We need 40 a year of a cross member that joins a drone's belly to its landing skids and holds up a 348 mm wide tray for strapped-on gear. Taking the tray's underside and the aircraft's centre plane as datum, the tray lies on top with M4 screws at ±119 mm, whose nuts must be reached from below; M4 bolts at ±45 mm come up from a payload plate through 8 mm sleeves into the belly; and the skids' 22 mm aluminium top rails cross at right angles at ±96 mm, with their axes 26 mm down. In a firm landing each rail pushes up with 93 N, and the part sees rain and grit.

The load goes from the rails at 96 mm to the bolts at 45 mm, so the part bends: 93 N × 51 mm = 4.7 N m. A flat-topped box suits the tray and the bolts better than round tube. In 6061-T6, 20 × 20 × 1.5 mm, the stress beside the bolt holes is about 11 MPa.

I saw it 320 mm long, to carry the tray nearly to its edges. Saddles of 22.1 mm diameter, 5 mm deep, are milled in the underside, so the rails locate themselves and the welds get length.

The upper wall has 4.5 mm holes for all four screws. Below, 8.5 mm holes at ±45 let the sleeves in to stand against the upper wall, so that the bolts can't crush the box. At ±119 the lower holes are 12 mm, for a socket spanner on the nuts.

The part in build123d (millimetres):

```python
"""Bearer, lying along x. The origin is at the middle of the box, so the tray's underside is at z = 10; the heights in BEARER_Z and SKID_TOP count from the ground."""

from build123d import *

BEAM_Z = 396
HULL_H = 48
SHEET = 1.5
HARDPOINT_X = 45
M4_CLEAR = 4.5
TRAY_Z = -HULL_H - SHEET
TRAY_SCREW_X = 119
BEARER = 20
BEARER_WALL = 1.5
BEARER_L = 320
SLEEVE_D = 8
BEARER_HOLES = ((HARDPOINT_X, SLEEVE_D + 0.5), (TRAY_SCREW_X, 12))  # place, and size in the lower wall for sleeve or socket spanner
BEARER_Z = BEAM_Z + TRAY_Z - BEARER / 2
SKID_D = 22
BEARER_SADDLE = 5  # the bearers are let so deep onto the straight of the top rails
SKID_TOP = Vector(96, 104, BEARER_Z - (BEARER + SKID_D) / 2 + BEARER_SADDLE)  # corners of the centre line
COPE_D = SKID_D + 0.1
UP = (Align.CENTER, Align.CENTER, Align.MIN)


def post(d, z0, z1, at=((0, 0),), mode=Mode.ADD):
    """Upright cylinders from z0 to z1 in the part being built."""
    with Locations(*[(x, y, z0) for x, y in at]):
        Cylinder(d / 2, z1 - z0, align=UP, mode=mode)


def bore(d, z0, z1, at=((0, 0),)):
    post(d, z0, z1, at, Mode.SUBTRACT)


with BuildPart() as part:
    with BuildSketch(Plane.YZ):
        Rectangle(BEARER, BEARER)
        Rectangle(BEARER - 2 * BEARER_WALL, BEARER - 2 * BEARER_WALL, mode=Mode.SUBTRACT)
    extrude(amount=BEARER_L / 2, both=True)
    for x, below in BEARER_HOLES:
        bore(M4_CLEAR, 0, BEARER, [(x, 0), (-x, 0)])
        bore(below, -BEARER, 0, [(x, 0), (-x, 0)])
    with Locations(*[Location((s * SKID_TOP.X, 0, SKID_TOP.Z - BEARER_Z), (90, 0, 0)) for s in (1, -1)]):  # saddles for the skids
        Cylinder(COPE_D / 2, BEARER, mode=Mode.SUBTRACT)

result = part.part
```
